Top of a palm-sized quadcopter's body: it shows a logo on 15 mm of unbroken gloss and bears a leaning hand, 50 N. Yearly: 100,000.

Datum: seam plane and body centre, in mm.

- Lower shell's rim: waist 12 to the sides, 13 ahead, 13.6 behind; nose 8.1 square, 13.9 ahead; round pods, 11 across, at 26 on the diagonals. Outside each pod a sprung loop, a bar on two posts 4.8 apart, has the bar's inner edge 5.7 from the pod's axis, underside 0.85 up, top 1.7 up.
- Circuit board: top face at 0; 1.4 holes through it and the lower shell at 17.8 on the diagonals.
- Motors: 6 across, on the pod axes, tops at 6.3. Propeller hubs, 3.6 across, dip to 7.3.
- Camera: 6 square, centred on the seam, 10.45 to 12.95 ahead, with a 5.5 barrel. Its ribbon, 4 wide at the neck, runs down behind its middle. Press it down and forward.
- Switch lever: right waist, 0.4 ahead, 1.3 wide, sliding 1.5, top at 1.25.
- Foam pad, 4.5 square: 8.2 right, 7.6 behind; back it at 3.0.

Gloss, a domed shape and many small seats point to ABS, injection moulded in a polished cavity, with all inner detail on the core side.

- The wall grows from 0.9 mm at the rim to 1.2 mm at the crown. That stiffens the dome without ribs, which would show in the gloss; the nearest ones stand over 9 mm from the centre. The 50 N still needs a test.
- Each pod narrows to a 6.2 mm seat that holds the motor upright. Above it a lip with a 4.3 mm hole overlaps the can by 0.85 mm, with 0.2 mm of end play, and lets the hub turn.
- Lugs reach 0.3 mm past the sprung bars. Their tops slope at 35 degrees, so the shell can be pulled off again.
- Four bosses with 0.95 mm pilots take 1.2 mm tapping screws from below.
- Two ribs are crushed by 0.15 mm on the camera, and two stops with sloped ends push it forward.
- Crossed ribs back the foam. Notches in the rim clear barrel and lever.

The model, in build123d:

```python
"""Upper shell. z = 0 is at the craft's feet, 18 below the seam; the nose points to -y, and the craft's right is -x."""

import functools
import math
from bisect import bisect
from itertools import accumulate
from build123d import *

ARM = 26  # from the middle to a motor's axis
SEAM = 18
WALL, DRAFT = 0.9, 1
SLOPE = math.tan(math.radians(DRAFT))
SHUT_OFF = 3  # the lean of faces at which steel shuts on steel in the shells' moulds
WAIST_SIDE, WAIST_FRONT, WAIST_REAR = 12, 13, 13.6  # from the middle to the bays between the arms
ARM_FALL, ARM_END = 31, 29  # the back falls away toward the first radius; the arms end inside the pods at the second
FLARE, NECK = 3, 26  # how fast the bays sweep out into the arms, and the radius toward which this sweep eases off
CANOPY = (8.3, 2.3)
LEAN = 0.1  # gives the skin 2.5 degrees of draft at the seam
BLEND = 0.6  # between arms and pods
CROWN_WALL = 1.2  # the canopy thickens toward its crown, where ribs would mark the gloss
MOTOR_L = 15
MOTOR_Z = 9.3
SEAT_D = 6.2
END_PLAY = 0.2
RING_R, RING_TOP, HUB_HOLE_R = 3, 26.5, 2.15
COLLAR_R, COLLAR_Z, COLLAR_TOP = 4, 24.6, 25.5
SHOULDER_R = 4.1
POD_R = 5.5
POD_CURVE = 28
LOOP_IN = 5.7
BAR_TOP = 19.7
LUG_R, LUG_H, LUG_ANGLE = 6, 0.55, 44
LUG_SLOPE = 35  # of its top, so that the unscrewed shell pulls off without prying
LAND_R = LOOP_IN - 0.1  # a loop that is knocked bears on this land above the lug before its posts yield
NOSE_W, NOSE_Y, NOSE_R = 8.1, -13.9, 0.7
CAMERA_W = 6
CAMERA_T = 2.5
BARREL_D = 5.5
CAMERA_Y, BARREL_HOLE_D = NOSE_Y + WALL + 0.05, BARREL_D + 0.2
CAMERA_BACK = CAMERA_Y + CAMERA_T
CAMERA_RIB_X, CAMERA_RIB_D, CAMERA_RIB_L, CAMERA_BITE = 2.2, 0.6, 1.6, 0.15  # it lies level on two ribs of the lower shell, and two of the upper are crushed on it
STOP_X, STOP_T, STOP_L, STOP_Z = 2.6, 0.9, 1.2, 19.5  # two ribs of the upper shell stand behind it, beside its ribbon's 4 mm neck
SCREW_AT = 17.8
PILOT_D = 0.95
PILOT_L = 5.6
UPPER_BOSS_D = 2.5
BAROMETER_AT = (-8.2, 7.6)
CROSS_T, CROSS_Z = 0.8, 21  # crossed ribs under the crown carry the barometer's foam
SWITCH_AT = (-8.8, -0.4)
SWITCH_H = 1.4
SWITCH_TRAVEL = 1.5
LEVER_W = 1.3
LEVER_PLAY = 0.5
BAROMETER_PAD = (4.5, 4)
UP = (Align.CENTER, Align.CENTER, Align.MIN)


def on_arms(radius):
    """Four places on the arms, each with its x pointing outward."""
    return PolarLocations(radius, 4, start_angle=45)


def swell(half, x, y, z):
    """Under 1 inside the skin of that half, 1 on it."""
    height, full = half
    r, turn, rise = math.hypot(x, y), math.atan2(y, x), (z - SEAM) / height
    waists = ((WAIST_SIDE, math.cos(turn) ** 2), (WAIST_REAR if y > 0 else WAIST_FRONT, math.sin(turn) ** 2))
    bay = sum(share * (1 - (waist / ARM_FALL) ** 2) * (r / waist) ** FLARE for waist, share in waists) / (1 + (r / NECK) ** 8)
    plan = (r / ARM_FALL) ** 2 + (r / ARM_END) ** 20 + bay * math.cos(2 * turn) ** 2
    return plan + LEAN * rise + (1 - LEAN) * abs(rise) ** full


@functools.cache
def contour(half, z):
    """Points round the skin at one height, from the tip of an arm, closer together near the tips."""

    def spot(turn):
        near, far = 0, ARM_FALL
        for _ in range(40):
            r = (near + far) / 2
            near, far = (near, r) if swell(half, r * math.cos(turn), r * math.sin(turn), z) > 1 else (r, far)
        return (r * math.cos(turn), r * math.sin(turn))

    def eighth(tip, bay):
        fine = [math.radians(tip + (bay - tip) * (k / 60) ** 1.5) for k in range(61)]
        spots = [spot(turn) for turn in fine]
        run = [0, *accumulate(math.dist(a, b) for a, b in zip(spots, spots[1:]))]
        steps = [(bisect(run, s := run[-1] * k * (k + 7) / 98) - 1, s) for k in range(7)]
        return [spot(fine[i] + (fine[i + 1] - fine[i]) * (s - run[i]) / (run[i + 1] - run[i])) for i, s in steps] + [spots[-1]]

    left = eighth(-45, -90)[:0:-1] + eighth(-45, 0)[:-1] + eighth(45, 0)[:0:-1] + eighth(45, 90)
    ring = left + [(-x, y) for x, y in left[-2:0:-1]]
    return [Vector(x, y, z) for x, y in ring[7:] + ring[:7]]


@functools.cache
def skin(half, rim=0, crown=0):
    """The canopy or the belly, lofted through its contours; with walls so thick at its rim and its crown, the room that they leave inside."""
    steps = [Vector(0.001, 0, 0), Vector(0, 0.001, 0), Vector(0, 0, 0.001)]
    outward = lambda p: Vector(*(swell(half, *(p + d)) - swell(half, *(p - d)) for d in steps)).normalized()
    levels = [SEAM + half[0] * math.sin(math.radians(86) * k / 15) for k in range(16)]
    rows = [[p - outward(p) * (rim + (crown - rim) * (z - SEAM) / half[0]) for p in contour(half, z)] for z in levels]
    for k, z in ((0, SEAM), (-1, rows[-1][0].Z)):
        rows[k] = [Vector(p.X, p.Y, z) for p in rows[k]]
    return Solid.make_loft([Wire([Edge.make_spline(row, periodic=True, parameters=list(range(len(row) + 1)))]) for row in rows])


def arm_joints(part):
    """The edges along which the arms run into the pods."""
    back = part.faces().filter_by(GeomType.BSPLINE).sort_by(SortBy.AREA)[-1]
    return [e for e in back.edges() if math.hypot(e.center().X, e.center().Y) > ARM - POD_R and abs(e.center().Z - SEAM) > 0.1]


def sector(points, angle):
    """An outline of (radius, z) swung about a pod's axis, evenly to both sides of +x."""
    with BuildPart() as swung:
        with BuildSketch(Plane.XZ.rotated((0, 0, -angle / 2))):
            Polygon(*points, align=None)
        revolve(axis=Axis.Z, revolution_arc=angle)
    return swung.part


def nose(way, inset=0):
    """Half of the square nose above (1) or below (-1) the seam; with an inset, the camera's pocket."""
    half, front = NOSE_W / 2 - inset, NOSE_Y + inset
    with BuildPart() as block:
        with BuildSketch(Plane.XY.offset(SEAM)):
            with Locations((0, front)):
                Rectangle(2 * half + 2 * half * SLOPE, 4, align=(Align.CENTER, Align.MIN))
        extrude(amount=way * half, taper=DRAFT)
        if not inset:
            fillet(block.edges().group_by(Axis.Z)[-(way > 0)].filter_by(Axis.Y), NOSE_R)
    return block.part


def barrel_hole():
    with BuildPart() as hole:
        with BuildSketch(Plane.XZ.offset(-CAMERA_Y - 0.5)):
            with Locations((0, SEAM)):
                Circle(BARREL_HOLE_D / 2)
        extrude(amount=2)
        with BuildSketch(Plane.XY.offset(SEAM)):
            with Locations((0, CAMERA_Y)):
                Rectangle(NOSE_W, 2.6)
        extrude(amount=NOSE_W / 2, both=True, taper=SHUT_OFF, mode=Mode.INTERSECT)
    return hole.part


def camera_ribs(way, bite=0):
    """Two ribs on the roof (1) or the floor (-1) of the camera's pocket."""
    with BuildPart() as ribs:
        with BuildSketch(Plane.XZ.offset(-CAMERA_Y - CAMERA_RIB_L)):
            with Locations((0, SEAM + way * (CAMERA_W / 2 - bite + CAMERA_RIB_D / 2))), GridLocations(2 * CAMERA_RIB_X, 0, 2, 1):
                Circle(CAMERA_RIB_D / 2)
        extrude(amount=CAMERA_RIB_L + 0.3)
    return ribs.part


def camera_stops():
    """Their sloped ends push the camera forward against the nose as the shell goes on."""
    with BuildPart() as stops:
        with BuildSketch(Plane.XY.offset(STOP_Z)):
            with Locations((-STOP_X, CAMERA_BACK + 0.02), (STOP_X, CAMERA_BACK + 0.02)):
                Rectangle(STOP_T, STOP_L, align=(Align.CENTER, Align.MIN))
        extrude(amount=CANOPY[0], taper=-DRAFT / 2)
        chamfer(stops.edges().group_by(Axis.Z)[0].group_by(Axis.Y)[0], 0.5)
    return stops.part


def clip_lug():
    """The lug with its sloped top, and the land above it."""
    root = SEAM + LUG_H + (LUG_R - LAND_R) * math.tan(math.radians(LUG_SLOPE))
    return sector([(POD_R - 0.5, SEAM), (LUG_R, SEAM), (LUG_R, SEAM + LUG_H), (LAND_R, root), (LAND_R - 0.02, BAR_TOP - 0.3), (POD_R - 0.5, BAR_TOP + 0.3)], LUG_ANGLE)


@functools.cache
def upper_outside():
    with BuildPart() as pod:
        with BuildSketch(Plane.XZ) as side:
            with BuildLine():
                RadiusArc((POD_R, SEAM), (SHOULDER_R, COLLAR_Z), -POD_CURVE)
                Polyline((SHOULDER_R, COLLAR_Z), (COLLAR_R, COLLAR_Z), (COLLAR_R - 0.05, COLLAR_TOP), (RING_R, COLLAR_TOP), (RING_R - 0.05, RING_TOP), (0, RING_TOP), (0, SEAM), (POD_R, SEAM))
            make_face()
            fillet([v for v in side.vertices() if (round(v.X, 2), round(v.Y, 2)) in ((COLLAR_R - 0.05, COLLAR_TOP), (RING_R - 0.05, RING_TOP))], 0.4)
        revolve(axis=Axis.Z)
    with BuildPart() as shell:
        add(skin(CANOPY))
        with on_arms(ARM):
            add(pod.part)
        fillet(arm_joints(shell), BLEND)
        add(nose(1))
        with on_arms(ARM):
            add(clip_lug())
    return shell.part


@functools.cache
def upper_room():
    top = MOTOR_Z + MOTOR_L + END_PLAY
    with BuildPart() as pod:
        with BuildSketch(Plane.XZ):
            with BuildLine():
                RadiusArc((POD_R - WALL, SEAM), (SHOULDER_R - 0.4, top - 1.7), WALL - POD_CURVE)
                Polyline((SHOULDER_R - 0.4, top - 1.7), (SEAT_D / 2 + 0.02, top - 1), (SEAT_D / 2, top), (HUB_HOLE_R, top), (HUB_HOLE_R - 0.03, RING_TOP), (0, RING_TOP), (0, SEAM), (POD_R - WALL, SEAM))
            make_face()
        revolve(axis=Axis.Z)
    with BuildPart() as boss:
        with BuildSketch(Plane.XY.offset(SEAM)):
            Circle(UPPER_BOSS_D / 2)
        extrude(amount=CANOPY[0], taper=-DRAFT / 2)
        with Locations((0, 0, SEAM)):
            Cone(PILOT_D / 2 + 0.02, PILOT_D / 2 - 0.02, PILOT_L, align=UP, mode=Mode.SUBTRACT)
            Cone(PILOT_D / 2 + 0.2, PILOT_D / 2 - 0.1, 0.3, align=UP, mode=Mode.SUBTRACT)
    with BuildPart() as room:
        add(skin(CANOPY, WALL, CROWN_WALL))
        with on_arms(ARM):
            add(pod.part)
        add(nose(1, WALL))
        with on_arms(SCREW_AT):
            add(boss.part, mode=Mode.SUBTRACT)
        add([camera_ribs(1, CAMERA_BITE), camera_stops()], mode=Mode.SUBTRACT)
        with BuildSketch(Plane.XY.offset(CROSS_Z)):
            with Locations(BAROMETER_AT):
                Rectangle(BAROMETER_PAD[0], CROSS_T)
                Rectangle(CROSS_T, BAROMETER_PAD[0])
        extrude(amount=CANOPY[0], taper=-DRAFT / 2, mode=Mode.SUBTRACT)
    return room.part


@functools.cache
def upper_windows():
    """Notches in the rim for the lens barrel and the switch."""
    with BuildPart() as windows:
        add(barrel_hole())
        with BuildSketch(Plane.XY.offset(SEAM)):
            with Locations((-WAIST_SIDE + 0.5, SWITCH_AT[1])):
                Rectangle(3, LEVER_W + SWITCH_TRAVEL + 2 * LEVER_PLAY)
        extrude(amount=SWITCH_H + LEVER_PLAY, both=True, taper=SHUT_OFF)
    return windows.part


with BuildPart() as shell:
    add(upper_outside())
    add(upper_room(), mode=Mode.SUBTRACT)
    add(upper_windows(), mode=Mode.SUBTRACT)

result = shell.part
```
